This is the main plate of a 5-inch quadcopter frame, 10,000 a year, and all else is fixed to it. From its centre, with y toward the tail, it takes M3 standoffs at x ±15.25 and y -70, ±28.25 and 70.5 mm; two camera plates with 10 x 2 mm tabs at (±15.25, -49.1); and 20 mm square board patterns at y -47.1 (M2), 0 and 47.1 (M3). Four arms lie on its outer face, 35.7° from the cross axis, each on M3 screws at (±15.25, ±15.25) and (±32.3, ±27.5), in bought nuts with 4.6 mm knurls, 2.8 mm shanks and 7 mm flanges; a 2.9 mm flat key passes midway between each pair, thrust pushes 52 N at the outer screw and pulls 40 N at the inner, and wires need ties at the flanks and tail.

The plate must reach four outer screws well outside the standoff lines and stay light. I rout it from 3 mm carbon sheet: a 38 mm strip with four round ears, 14.2 mm wide, along the arms.

Three millimetres hides the 2.8 mm nut shanks, so the arms seat on carbon. The nut holes are 4.5 mm, 0.1 mm under the knurl. A 10 x 3 mm slot in each ear passes the key. If an ear took the 52 N alone, stress beside the slot would be 52 × 15.5 / (11.2 × 3² / 6) = 48 MPa, against 600 MPa along the fibres, which leaves room for an ear that lies 36° off them.

Triangular windows lighten the middle. The camera tab slots have 0.1 mm of play, relief holes at their corners for the square tabs, and a bevelled mouth on the inner face, which is up in the one set-up. Small slots in the flanks and beside the tail notch take the ties.

The model, in FreeCAD:

```python
"""Bottom plate. z = 0 is the outer face, on which the arms lie; the nuts' flanges lie on the other."""

import math
import FreeCAD as App
import Part
from FreeCAD import Vector

BOTTOM_T = 3
CAMERA_T = 2
CORNER_R = 0.8  # inside corners, for a 1.5 mm cutter
M3_HOLE = 3.2  # 0.2 of play on the screws
M2_HOLE = 2.2
LEAD_IN = 0.3  # chamfer where a tab enters, on one face only
STACK = 30.5  # flight controller pattern 30.5 x 30.5, M3
SMALL_STACK = 20  # small board pattern 20 x 20
ARM_ANGLE = 35.7  # from the cross axis
ROOT_PITCH = 21  # inner to outer arm screw
ROOT_SLOT = (10, 3)  # between an arm's two screws, for the key
BODY_W = 38
POST_X = STACK / 2
NOSE_ROW, MID_ROW, TAIL_ROW = -70, 28.25, 70.5
POST_ROWS = (NOSE_ROW, -MID_ROW, MID_ROW, TAIL_ROW)
CAMERA_Y = (NOSE_ROW - MID_ROW) / 2
NUT_HOLE = 4.5  # for the knurl
KITES = ((1.6, 4.6, 9.1, 10.2, 3), (17.8, 5.5, 27.1, 28.4, 3), (36.9, 4.2, 43.5, 44.9, 7))
TRIANGLES = (((8.4, 12.5), (8, 23.3), (2.4, 14)), ((7.6, 30.3), (5.9, 40.3), (0.8, 32)))
MID_TRIANGLE = ((8.4, -7.2), (8.4, 7.2), (3.9, 0))
TAIL_Y = 74.1
TAIL_CORNER_R = 3.7
TAIL_WAVE = ((13, TAIL_Y, 4), (10.7, 72.8, 1.2))
TAIL_HORN = (74.9, 2.4)  # y of the corner beside the notch, radius
TAIL_NOTCH_W, TAIL_NOTCH_R = 7.2, 3.5
ANTENNA_TIE, ANTENNA_TIE_AT, ANTENNA_TIE_ANGLE = (4, 1.8), (8.2, 71.5), -18
EAR_W = 14.2
FLANK_R, EAR_ROOT_R = 26.5, 6.5
BOTTOM_NOTCH_Y = 61.5
NOSE_CORNER, NOSE_TIP, NOSE_NOTCH_Y = (BODY_W / 2, -73.4, 4), (5.2, -75.1, 0.5), -72.6
BOTTOM_SLOTS = ((POST_X, 41.6, 63.9, 2), (4.6, 51.5, 59.8, 2), (6.1, -66.5, -57.1, 3), (0, -66.5, -54.6, 3))
FLANK_TIE, FLANK_TIE_AT, FLANK_TIE_ANGLE = (4.3, 2), (24.1, 10.4), 55
BAY_Y = 47.1  # middles of the 20 mm patterns in the front bay (M2) and the rear bay (M3, as in the middle bay)
BOTTOM_TAB_L = 10
TAB_PLAY = 0.1  # along and across each slot
RELIEF_D, RELIEF_INSET = 1.2, 0.2  # drilled at the corners of the tab slots
SIDES = (1, -1)
QUARTERS = ((1, 1), (-1, 1), (-1, -1), (1, -1))


def polar(length, angle, origin=(0, 0)):
    return origin[0] + length * math.cos(math.radians(angle)), origin[1] + length * math.sin(math.radians(angle))


def on_arms(along):
    """The four places (x, y, turn) on the arms' centre lines that lie so far out from the inner screws, x pointing outward."""
    x, y = polar(along, ARM_ANGLE, (STACK / 2, STACK / 2))
    turns = (ARM_ANGLE, 180 - ARM_ANGLE, 180 + ARM_ANGLE, -ARM_ANGLE)
    return [(sx * x, sy * y, turn) for (sx, sy), turn in zip(QUARTERS, turns)]


def small_stack(y):
    return [(sx * SMALL_STACK / 2, y + sy * SMALL_STACK / 2) for sx, sy in QUARTERS]


POSTS = [(side * POST_X, y) for y in POST_ROWS for side in SIDES]
INNER_SCREWS = [(x, y) for x, y, turn in on_arms(0)]
OUTER_SCREWS = [(x, y) for x, y, turn in on_arms(ROOT_PITCH)]
BOTTOM_TABS = [(side * POST_X, CAMERA_Y) for side in SIDES]
TAB_SLOT_W = CAMERA_T + TAB_PLAY


def slot_reliefs(tabs, tab_length):
    reach = (tab_length + TAB_PLAY) / 2 - RELIEF_INSET
    return [(x + sx * TAB_SLOT_W / 2, y + sy * reach) for x, y in tabs for sx, sy in QUARTERS]


def arc(centre, radius, start, end):
    """The first, middle and last point of an arc between two angles."""
    return [Vector(*polar(radius, angle, centre), 0) for angle in (start, (start + end) / 2, end)]


def mirrored(arcs, sx, sy):
    """The mirror image of a chain of arcs, run through backwards."""
    return [[Vector(sx * p.x, sy * p.y, 0) for p in reversed(points)] for points in reversed(arcs)]


def outline(arcs):
    """A face bounded by arcs, with lines across the gaps between them."""
    edges = []
    for points, following in zip(arcs, arcs[1:] + arcs[:1]):
        edges.append(Part.Arc(*points).toShape())
        if (following[0] - points[2]).Length > 1e-6:
            edges.append(Part.LineSegment(points[2], following[0]).toShape())
    return Part.Face(Part.Wire(edges))


def corner_arcs(corners):
    """The arcs that round off a closed polygon with corners (x, y, radius)."""
    arcs = []
    for i, (x, y, radius) in enumerate(corners):
        corner = Vector(x, y, 0)
        before = (Vector(*corners[i - 1][:2], 0) - corner).normalize()
        after = (Vector(*corners[(i + 1) % len(corners)][:2], 0) - corner).normalize()
        half = before.getAngle(after) / 2
        setback = radius / math.tan(half)
        inward = (before + after).normalize()
        arcs.append([corner + before * setback, corner + inward * (radius / math.sin(half) - radius), corner + after * setback])
    return arcs


def rounded(corners):
    """A face through corners (x, y, radius)."""
    return outline(corner_arcs(corners))


def window(points):
    return rounded([(x, y, CORNER_R) for x, y in points])


def slot(length, width, x, y, angle):
    """A round-ended slot of the given overall length, about its middle."""
    reach = (length - width) / 2
    return outline([arc(polar(reach, turn, (x, y)), width / 2, turn - 90, turn + 90) for turn in (angle, angle + 180)])


def both_sides(half):
    """The corners of a right half, and those of its mirror image."""
    return [*half, *[(-x, y, radius) for x, y, radius in reversed(half) if x]]


def kite(tip, half_width, y, crown, crown_r):
    return rounded(both_sides([(0, tip, CORNER_R), (half_width, y, CORNER_R), (0, crown, crown_r)]))


def lattice():
    """Sixteen windows about the origin."""
    windows = [kite(*sizes) for sizes in KITES]
    windows += [window(points) for points in (*TRIANGLES, MID_TRIANGLE)]
    windows += [window([(-x, y) for x, y in points]) for points in TRIANGLES]
    return windows + [face.rotated(Vector(0, 0, 0), Vector(0, 0, 1), 180) for face in windows]


def strap_slots(slots):
    return [slot(end - start, width, at, (start + end) / 2, 90) for x, start, end, width in slots for at in {x, -x}]


def tab_slots(tabs, tab_length):
    length = tab_length + TAB_PLAY
    return [rounded([(x + sx * TAB_SLOT_W / 2, y + sy * length / 2, CORNER_R) for sx, sy in QUARTERS]) for x, y in tabs]


def tab_lead_ins(tabs, tab_length, z):
    """The bevelled mouths of the tab slots, in the upper face at z."""
    depth = 2 * LEAD_IN
    top_r = TAB_SLOT_W / 2 + LEAD_IN
    low_r = top_r - depth
    reach = (tab_length + TAB_PLAY - TAB_SLOT_W) / 2
    up = Vector(0, 0, 1)
    mouths = []
    for x, y in tabs:
        rear = Vector(x, y + reach, z - depth)
        mouths.append(Part.makeCone(low_r, top_r, depth, rear, up, 180))
        mouths.append(mouths[-1].rotated(Vector(x, y, 0), up, 180))
        section = [(-low_r, z - depth), (low_r, z - depth), (top_r, z), (-top_r, z), (-low_r, z - depth)]
        wire = Part.makePolygon([Vector(x + dx, y - reach, height) for dx, height in section])
        mouths.append(Part.Face(wire).extrude(Vector(0, 2 * reach, 0)))
    return mouths


def right_ears():
    """The edge of the two right ears, upward: round ends, a concave flank between them, and roots that blend into the strip."""
    ear = OUTER_SCREWS[0]
    span = EAR_ROOT_R + EAR_W / 2
    root_angle = math.degrees(math.acos((BODY_W / 2 + EAR_ROOT_R - ear[0]) / span))
    turn = math.radians(ARM_ANGLE)
    flank_x = ear[0] + (FLANK_R + EAR_W / 2 - ear[1] * math.cos(turn)) / math.sin(turn)
    upper = [
        arc(ear, EAR_W / 2, ARM_ANGLE - 90, root_angle),
        arc(polar(span, root_angle, ear), EAR_ROOT_R, root_angle - 180, -180),
    ]
    flank = arc((flank_x, 0), FLANK_R, 270 - ARM_ANGLE, 90 + ARM_ANGLE)
    return mirrored(upper, 1, -1) + [flank] + upper


def bottom_plate_outline():
    """The strip with its nose, the ears, and the tail with its antenna notch."""
    nose = [(NOSE_TIP[0], NOSE_NOTCH_Y, CORNER_R), NOSE_TIP, NOSE_CORNER]
    tail = [(BODY_W / 2, TAIL_Y, TAIL_CORNER_R), *TAIL_WAVE, (TAIL_NOTCH_W / 2, *TAIL_HORN), (TAIL_NOTCH_W / 2, BOTTOM_NOTCH_Y, TAIL_NOTCH_R)]
    arcs = corner_arcs(both_sides(nose + tail))
    right = arcs[:len(nose)] + right_ears() + arcs[len(nose):len(nose + tail)]
    return outline(right + mirrored(right, -1, 1))


def bottom_plate_openings():
    openings = lattice() + strap_slots(BOTTOM_SLOTS) + tab_slots(BOTTOM_TABS, BOTTOM_TAB_L)
    for side in SIDES:
        openings.append(slot(*ANTENNA_TIE, side * ANTENNA_TIE_AT[0], ANTENNA_TIE_AT[1], side * ANTENNA_TIE_ANGLE))
    for x, y, turn in on_arms(ROOT_PITCH / 2):
        openings.append(slot(*ROOT_SLOT, x, y, turn))
    for sx, sy in QUARTERS:
        openings.append(slot(*FLANK_TIE, sx * FLANK_TIE_AT[0], sy * FLANK_TIE_AT[1], sx * sy * FLANK_TIE_ANGLE))
    return openings


def holes(places, diameter):
    return [Part.makeCylinder(diameter / 2, BOTTOM_T + 2, Vector(x, y, -1)) for x, y in places]


thickness = Vector(0, 0, BOTTOM_T)
plate = bottom_plate_outline().extrude(thickness)
plate = plate.cut([face.extrude(thickness) for face in bottom_plate_openings()])
plate = plate.cut(holes(slot_reliefs(BOTTOM_TABS, BOTTOM_TAB_L), RELIEF_D))
plate = plate.cut(
    holes(INNER_SCREWS + OUTER_SCREWS, NUT_HOLE)
    + holes(small_stack(-BAY_Y), M2_HOLE)
    + holes(POSTS + small_stack(0) + small_stack(BAY_Y), M3_HOLE)
)
plate = plate.cut(tab_lead_ins(BOTTOM_TABS, BOTTOM_TAB_L, BOTTOM_T))

result = plate
Part.show(result)
```
